Cooling water, 4 L/min at 0.2 MPa, rises to a polisher's turning platen through a thin stainless tube, and this nipple holds the tube's upper end. Below the platen is a 22 mm boss with an M12 thread 20 mm deep; from the boss's lower face the tube, 9.525 mm outside with a 0.9 mm wall, must hang square down to 461 mm, where its end runs in a close bush at up to 120 rpm. The water returns round nipple and tube, in a 36 mm bore that narrows to 20 mm at 25 mm below the boss. The joint to the tube must never leak or loosen, the nipple must screw in with a spanner, and 30 a year are made.

The nipple has to hold a long tube true, so thread, shoulder and bore are turned in one chucking from stainless 316, which welds to the tube. The shoulder, not the thread, sets the direction: 0.01 mm of tilt across its 18 mm face moves the tube's end by 0.01 × 461 / 18 = 0.26 mm.

The tube stands 15 mm deep in a socket with 0.025 mm of play and is welded at the mouth. That play lets the tube lean by 0.025 × 443 / 15 = 0.74 mm at its end, 443 mm below the mouth, which is more than the shoulder's tilt does. So it must be welded in a jig that seats on the shoulder and centres the tube's lower end. A 3 mm chamfer thins the mouth to 1.7 mm, nearer to the tube's 0.9 mm wall.

The through bore is 6.5 mm. Water passes it at 2 m/s, and 1.45 mm of wall remains in the thread's relief. The M12 thread, with its relief, is 18 mm long and ends 2 mm short of the boss's depth.

The body is 19 mm across and 18 mm long, which leaves 8.5 mm all round for the returning water. Two flats take a 16 mm spanner.

CAD program (build123d, mm):

```python
"""Tube nipple. The coolant tube is welded into its socket; its shoulder sets it square to the platen's boss."""

import math
from build123d import *

RIGHT = (1, 0, 0)
REAR = (0, 1, 0)
UP = (0, 0, 1)
BOTH = (-1, 1)
CUT = Mode.SUBTRACT
PITCH = {3: 0.5, 4: 0.7, 5: 0.8, 6: 1, 8: 1.25, 10: 1.5, 12: 1.75, 16: 2}
COOLING_PORTS = (12, 8)
NIPPLE_D = 19
NIPPLE_L = 18
NIPPLE_THREAD_L = 18
NIPPLE_SOCKET = 15
FEED_TUBE_D = 9.525
NIPPLE_BORE, NIPPLE_SOCKET_D, NIPPLE_FLAT_ZS = 6.5, FEED_TUBE_D + 0.025, (-14, -3)
POST_FLAT = 1.5


def ends(size):
    """From and to; a single size lies about the middle."""
    return tuple(sorted(size)) if isinstance(size, tuple) else (-size / 2, size / 2)


def rounded_path(corners, close=False):
    """Lines and arcs through corners (u, v), (u, v, radius) or (u, v, -chamfer)."""
    spots, edges, runs = [Vector(*c[:2]) for c in corners], [], []
    for k, (corner, spot) in enumerate(zip(corners, spots)):
        if len(corner) < 3 or not corner[2]:
            runs.append((spot, None, spot))
            continue
        a, b = (spots[k - 1] - spot).normalized(), (spots[(k + 1) % len(spots)] - spot).normalized()
        if corner[2] < 0:
            runs.append((spot - a * corner[2], None, spot - b * corner[2]))
            continue
        half = math.acos(a.dot(b)) / 2
        reach = corner[2] / math.tan(half)
        runs.append((spot + a * reach, spot + (a + b).normalized() * corner[2] * (1 / math.sin(half) - 1), spot + b * reach))
    for k, (start, middle, end) in enumerate(runs):
        if middle is not None:
            edges.append(Edge.make_three_point_arc(start, middle, end))
        elif start != end:
            edges.append(Edge.make_line(start, end))
        following = runs[(k + 1) % len(runs)][0]
        if (close or k < len(runs) - 1) and (following - end).length > 1e-6:
            edges.append(Edge.make_line(end, following))
    return Wire(edges)


def prism(corners, axis, span, mode=Mode.ADD):
    """An outline extruded along x (y, z), y (x, z) or z (x, y)."""
    a, b = ends(span)
    plane, way = {"x": (Plane.YZ.offset(a), RIGHT), "y": (Plane.XZ.offset(-a), REAR), "z": (Plane.XY.offset(a), UP)}[axis]
    return extrude(plane * Face(rounded_path(corners, True)), amount=b - a, dir=way, mode=mode)


def block(xs, ys, zs, r=0, axis="z", mode=Mode.ADD):
    """A rectangle extruded along the axis, with corners of radius r."""
    us, vs, span = {"x": (ys, zs, xs), "y": (xs, zs, ys), "z": (xs, ys, zs)}[axis]
    (u0, u1), (v0, v1) = ends(us), ends(vs)
    return prism([(u0, v0, r), (u1, v0, r), (u1, v1, r), (u0, v1, r)], axis, span, mode)


def turned(profile, way=UP, at=(0, 0, 0), mode=Mode.ADD):
    """A profile (radius, length) revolved about the line through at."""
    frame = Location(Plane(at, z_dir=way))
    return revolve(frame * (Plane.XZ * Face(rounded_path(profile, True))), Axis(at, way), mode=mode)


def rounds(points, way, d, length, mode=Mode.ADD, sides=0):
    """Circles (or polygons, d across flats) at the points, extruded along way."""
    with BuildSketch(*[Plane(p, z_dir=way) for p in points]) as circles:
        RegularPolygon(d / 2, sides, major_radius=False) if sides else Circle(d / 2)
    return extrude(circles.sketch, amount=length, dir=way, mode=mode)


def holes(points, way, d, depth, sides=0):
    return rounds(points, way, d, depth, CUT, sides)


def male_thread(d, pitch, tip, root):
    """Profile of a thread from its chamfered tip to the end of its relief, DIN 76."""
    way, fall = math.copysign(1, root - tip), round(0.75 * pitch, 1)
    relief = root - way * math.ceil(2 * pitch)
    return [(d / 2 - fall, tip), (d / 2, tip + way * fall), (d / 2, relief), (d / 2 - fall, relief), (d / 2 - fall, root)]


d, r = COOLING_PORTS[0], NIPPLE_D / 2
with BuildPart() as part:
    turned([(0, NIPPLE_THREAD_L), *male_thread(d, PITCH[d], NIPPLE_THREAD_L, 0), (r, 0, -0.5), (r, -NIPPLE_L, -3), (0, -NIPPLE_L)])
    holes([(0, 0, -NIPPLE_L)], UP, NIPPLE_BORE, NIPPLE_L + NIPPLE_THREAD_L)
    holes([(0, 0, -NIPPLE_L)], UP, NIPPLE_SOCKET_D, NIPPLE_SOCKET)
    for a in BOTH:
        block((a * (r - POST_FLAT), a * NIPPLE_D), NIPPLE_D, NIPPLE_FLAT_ZS, mode=CUT)

result = part.part
```
